In a robot's hollow joint drive, a thin aluminium sleeve keeps the cables off the spinning motor shaft. One end of the sleeve is fixed in the reducer's output. This part centres the free end.

Datum: the shaft's axis and the encoder's outer face.
- Sleeve: 40 mm outside. It turns slowly with the joint, up to 180°/s, and stands 4 mm past the encoder's face.
- Encoder: stationary ring, 64 mm inside and 80 mm outside, with two screw holes for M3 opposite each other on a 72 mm circle.
- Inside the encoder, shaft and encoder ring spin at up to 3,100 rpm. They end 1 mm below its face. The shaft's bore, in which the sleeve stands, is 43 mm.
- A circuit board lies 8 mm above the face. The encoder's lead leaves 36 mm from the axis, square to the line of the screws.
- Dry, no grease near the encoder.
- Four joints per robot, 240 pieces a year.

The sleeve turns in this part without grease, so the part is of acetal, which runs dry on aluminium. It is flat and is laser-cut from 3 mm sheet. With M3 heads on top it stands 6 mm high, under the 8 mm to the board.

The bore is 40.6 mm: 0.3 mm of play all round lets the sleeve turn even if its glued end stands slightly askew, and still holds it clear of the shaft. A ring 56 mm across surrounds the bore. That is smaller than the encoder's 64 mm opening, so two arms, 14 mm wide and 84 mm over their round ends, reach out to the screws. Between the arms the encoder's lead stays free.

The underside lies flat on the encoder and so keeps the full 1 mm from the spinning parts.

The model, in OpenSCAD:

```openscad
// Sleeve guide. Lies on the encoder and centres the sleeve's free end.

$fn = 96;

eps = 0.01;

M3_CLEAR = 3.4;  // ISO 273 medium

SLEEVE_D = 40;
SLEEVE_GUIDE_T = 3;
ENCODER_D = 80;
ENCODER_HOLES_PCD = 72;

EAR_W = 14;

module slot_overall(length, width) {
    hull()
        for (side = [-1, 1])
            translate([side * (length - width) / 2, 0])
                circle(d = width);
}

difference() {
    linear_extrude(SLEEVE_GUIDE_T)
        union() {
            circle(28);
            rotate(90) slot_overall(ENCODER_D + 4, EAR_W);
        }

    translate([0, 0, -eps])
        cylinder(d = SLEEVE_D + 0.6, h = SLEEVE_GUIDE_T + 2 * eps);

    for (side = [-1, 1])
        translate([0, side * ENCODER_HOLES_PCD / 2, -eps])
            cylinder(d = M3_CLEAR, h = SLEEVE_GUIDE_T + 2 * eps);
}
```
